A hollow aluminium robot link has two 40 mm hand holes in its outer side, 170 mm apart along the link, through which a fitter reaches the cable clips inside. Close them against oil mist and dust with something that comes off for service and goes back on with sealant. Between its rounded edges the link's side is 63 mm wide at the middle and 59 mm toward one end, and it is nearly straight for 290 mm. Across, it leans by 2.5° for the mould, and so falls about 2.5 mm toward one long edge. A seat may be milled up to 3 mm deep there, and nothing should stand far out, since panels swing past. The wall behind is 10 mm thick and can be threaded anywhere clear of the holes. No load but a knock; 300 a year.

One plate over both holes means one seat to mill and one part to keep, where two lids would need more screws. It is laser-cut from 2 mm DC01 steel and powder-coated. In a seat 3 mm deep at the highest line of the link's side, its face lies 1 mm below that line. Where the side falls away, the plate's long edge stands about 1.5 mm out of it, but only the screw heads reach past the highest line.

At 58 × 280 mm with 10 mm corners, it fits the flat with room for the cutter, except toward the narrow end. There one long edge of the seat runs about 4 mm onto the rounding, which leaves the seat's floor whole but very shallow. It laps each hand hole by 9 mm at the sides, which is enough for a bead of sealant.

Six M4 screws hold it, in pairs at both ends and in the middle, 36 mm apart across and 131 mm along. Each hand hole then lies between two pairs, so the sheet is pressed down on both sides of it. The middle pair keeps the long plate from bowing up off its sealant.

CAD program (build123d, mm):

```python
"""Arm cover."""

import math
from build123d import *

X = Vector(1, 0, 0)
Y = Vector(0, 1, 0)
LEAD = 0.5
PITCH = {3: 0.5, 4: 0.7, 5: 0.8, 6: 1, 8: 1.25, 10: 1.5, 16: 2}
CLEAR = {3: 3.4, 4: 4.5, 5: 5.5, 6: 6.6, 8: 9, 10: 11, 16: 18}


def facing(out, origin=(0, 0, 0)):
    across = Y if abs(out.X) > 0.9 else X
    return Plane(origin, across - out * across.dot(out), out)


def thread_pitch(holes):
    return (holes.fine or PITCH.get(holes.d, 1)) if holes.kind == "tap" else 0


def corners(a, b):
    return [(a, b), (-a, b), (-a, -b), (a, -b)]


SHEET_T = 2
ARM_COVER = (58, 280)
ARM_COVER_SCREWS = [(y, z) for y in (-18, 18) for z in (-131, 0, 131)]
ADD = Mode.ADD
CUT = Mode.SUBTRACT


def outline(points, radius=0):
    area = sum(a[0] * b[1] - a[1] * b[0] for a, b in zip(points, [*points[1:], points[0]]))
    with BuildSketch() as sketch:
        Polygon(*(points if area > 0 else points[::-1]), align=None)
        if radius:
            fillet(sketch.vertices(), radius)
    return sketch.sketch


def oblong(w, h, radius=0, at=(0, 0)):
    return outline([(at[0] + a, at[1] + b) for a, b in corners(w / 2, h / 2)], radius)


def discs(d, *places):
    with BuildSketch() as sketch:
        with Locations(*(places or [(0, 0)])):
            Circle(d / 2)
    return sketch.sketch


def prism(sketch, start, end, plane=Plane.XY, mode=ADD, taper=0):
    extrude(plane.offset(start) * sketch, abs(end - start), plane.z_dir * math.copysign(1, end - start), taper=taper, mode=mode)


def turned(profile, plane=Plane.XY, mode=ADD):
    """A profile of (radius, height), revolved about the plane's normal."""
    revolve(Plane(plane.origin, plane.x_dir, -plane.y_dir) * outline(profile), Axis(plane.origin, plane.z_dir), mode=mode)


def pilot_drill(holes):
    """The drill that opens these holes: its diameter, and the depth of its full diameter."""
    if holes.kind == "tap":
        return round(holes.d - thread_pitch(holes) + 0.01, 1), holes.depth + (0.5 if holes.through else 3 * thread_pitch(holes))
    if holes.kind == "ream":
        return round(holes.d - (0.2 if holes.d > 4 else 0.1), 1), holes.depth + 1.5
    return holes.d, holes.depth + 0.5 * holes.through


def drill(*sets):
    cutters = []
    for holes in sets:
        r, top, depth = holes.d / 2, holes.above, holes.depth + 0.5 * holes.through
        profile = [(0, top), (r, top)]
        if holes.head:
            profile = [(0, top), (holes.head[0] / 2, top), (holes.head[0] / 2, -holes.head[1]), (r, -holes.head[1])]
        if holes.kind in ("seat", "ream"):
            profile = [(0, top), (r + LEAD, top), (r, top - LEAD)]
        profile.append((r, -depth))
        if holes.through or holes.kind in ("seat", "recess"):
            profile.append((0, -depth))
        else:
            d, full = pilot_drill(holes)
            profile += [(d / 2, -depth), (d / 2, -full)] * (holes.kind != "drill") + [(0, -full - 0.3 * d)]
        with BuildPart(mode=Mode.PRIVATE) as cutter:
            turned(profile)
        cutters += [facing(holes.out, p) * cutter.part.solid() for p in holes.points]
    if cutters:
        add(cutters, mode=CUT)


def flat_piece(sketch, thickness, *holes):
    with BuildPart() as plate:
        prism(sketch, 0, thickness)
        drill(*holes)
    return plate.part


def arm_cover_flat():
    return oblong(*ARM_COVER, 10) - discs(CLEAR[4], *ARM_COVER_SCREWS)


result = flat_piece(arm_cover_flat(), SHEET_T)
```
